A carriage runs on grooved rollers, and wear has to be taken up by moving two of them toward their rod. This part holds a roller's axle screw and moves it. Datum: the carriage's top face and the axis of a 16 mm pocket.

- The pocket is 12 mm deep. A plate covers its mouth.
- The M6 axle screw enters through the floor, 3 mm from the pocket's axis toward the carriage's middle, and reaches 6.5 mm up.
- It must move 0.5 mm either way, square to that offset.
- An M3 set screw comes in from the carriage's side, 4 mm below the top and 4.5 mm off the axis, on the same side as the axle. Its tip stops 4.5 mm short of the axis plane.
- The two pockets of a carriage are opposite-handed; one part must serve both.
- Load up to 320 N along the axle. 3,000 a year.

Turning an off-centre thread gives the movement: with 3 mm of offset, 0.5 mm needs under 10° of turn. The M3 screw pushes 4.5 mm from the axis, so one full turn of it, 0.5 mm, shifts the roller by about a third of a millimetre. That is fine enough to feel.

The bush is 15.96 mm across, to turn freely in its pocket, and 11.5 mm high, so the covering plate cannot pinch it. The M6 thread runs right through and makes the bush the axle screw's nut. Tightening that screw locks the setting.

Two flats, 9 mm apart, are milled over the upper 5.5 mm. One takes the set screw; turned half round, the bush offers the other flat in the opposite-handed pocket.

Between thread and flat only 1.5 mm is left, so it is steel. A free-cutting grade suits the turning and tapping, and blackening protects it.

The model, in CadQuery:

```python
"""Eccentric bush. Stands on its pocket's floor at z = 0, and is the axle screw's nut."""

import cadquery as cq

SLIP = 0.04
LEAD_IN = 0.4
SIDES = (-1, 1)
CAR_TOP = 78
ROLLER = (6, 24, 11, 21.6)  # SG20: bore, outside, width, groove root
THROW = 3
BUSH_D = 16
BUSH_FLATS = 9
BUSH_GAP = 0.5
PRELOAD_ROOM = 2
BUSH = (66, 74, CAR_TOP)  # heights of the pocket's floor, the preload screw and the pocket's mouth


def bush_heights(bush):
    """Of the whole bush, and of its flats."""
    floor, screw, top = bush
    return top - BUSH_GAP - floor, top - BUSH_GAP - screw + PRELOAD_ROOM


thread = ROLLER[0]

high, flats = bush_heights(BUSH)
result = (
    cq.Workplane("XY")
    .circle((BUSH_D - SLIP) / 2)
    .extrude(high)
    .faces("<Z or >Z")
    .edges()
    .chamfer(LEAD_IN)
    .faces(">Z")
    .workplane()
    .pushPoints([(0, s * (BUSH_FLATS + BUSH_D) / 2) for s in SIDES])
    .rect(BUSH_D, BUSH_D)
    .cutBlind(-flats)
    .faces(">Z")
    .workplane(origin=(0, 0, high))
    .pushPoints([(THROW, 0)])
    .hole(thread)
)
```
